When the dust bin is carried to the waste basket, dirt must not fall back out of its air inlet. Something has to cover that inlet whenever the fan is off, and get out of the way when it runs.

The inlet is 44 mm wide and 12 mm high, with corners of radius 2 mm, in the bin's flat, upright front wall. Take its lower edge as datum: the bin's floor lies 2.4 mm below it, and the wall above is free up to 23 mm. Air comes in from the front; the fan can draw 6 kPa. The cover should swing at least 60° into the bin. Expect grit, hair, damp and washing. Quantity: 100,000 a year.

A rigid door needs a hinge, which hair and grit would jam. A sheet of rubber is door, hinge and seal in one, so I cut the flap from 0.5 mm EPDM of 40 Shore A, which stands water and repeated bending.

It hangs on the inside of the wall and opens inward. Closed, it sees up to 6 kPa × 525 mm² = 3.15 N, which starts it open but doesn't hold it there. Once air flows, the flap feels little more than the push of the stream: about 0.2 kPa, if the fan moves 10 l/s (19 m/s). To bend its free 14.5 mm through 60° (1.05 rad) takes 1.05 × E × t³ / (2 × 14.5³), which is 0.6 kPa for 1 mm EPDM of 60 Shore A (E about 3.6 MPa). Such a flap would stay short of 60° and throttle the fan. The 0.5 mm sheet of 40 Shore A (E about 1.7 MPa) needs only 0.04 kPa. Without suction it falls back against the wall.

It is 48 × 21.5 mm. It overlaps the inlet by 2 mm at each side and 1.5 mm below, which leaves 0.9 mm to the floor so that it doesn't drag. Above the inlet it goes on for 8 mm: the first millimetre is free and bends with the rest of the flap below it, and the other 7 are glued to the wall. The corners have a radius of 1 mm. A steel-rule die cuts it in one stroke.

CAD program (build123d, mm):

```python
"""Inlet flap. x runs across from the inlet's middle and y up; the inlet's lower edge lies at y = 28. The face at z = 1 goes against the wall."""

from build123d import *

DRAFT = 0.6
THROAT_HALF, THROAT_Z = 22, (28, 40)  # the inlet: half its width, and its lower and upper edges


def outline(*corners):
    """A closed sketch through corners (x, y), or (x, y, radius) where it is rounded."""
    face = Face(Wire.make_polygon([corner[:2] for corner in corners]))
    for x, y, radius in (corner for corner in corners if len(corner) > 2 and corner[2]):
        face = face.fillet_2d(radius, [face.vertices().sort_by_distance((x, y, 0))[0]])
    return Sketch([face if face.normal_at().Z > 0 else -face])


def rect(x0, x1, y0, y1, radius=0):
    return outline((x0, y0, radius), (x1, y0, radius), (x1, y1, radius), (x0, y1, radius))


def prism(sketch, start, end, draft=DRAFT, on=Plane.XY):
    """The sketch extruded from start to end, narrowing by the draft on the way."""
    solids, way = [], Vector(0, 0, end - start)
    for face in sketch.faces():
        solid = Solid.extrude(face.translate((0, 0, start)), way)
        if draft:
            solid = solid.draft([side for side in solid.faces() if abs(side.normal_at().Z) < 0.5], Plane((0, 0, start), z_dir=way), draft)
        solids.append(on * solid)
    return Part(solids)


def pad(sketch, start, end, draft=DRAFT, on=Plane.XY):
    add(prism(sketch, start, end, draft, on).solids())


with BuildPart() as flap:
    pad(rect(-THROAT_HALF - 2, THROAT_HALF + 2, THROAT_Z[0] - 1.5, THROAT_Z[1] + 8, 1), 0.5, 1, 0)  # thin, so that the stream holds it open

result = flap.part
```
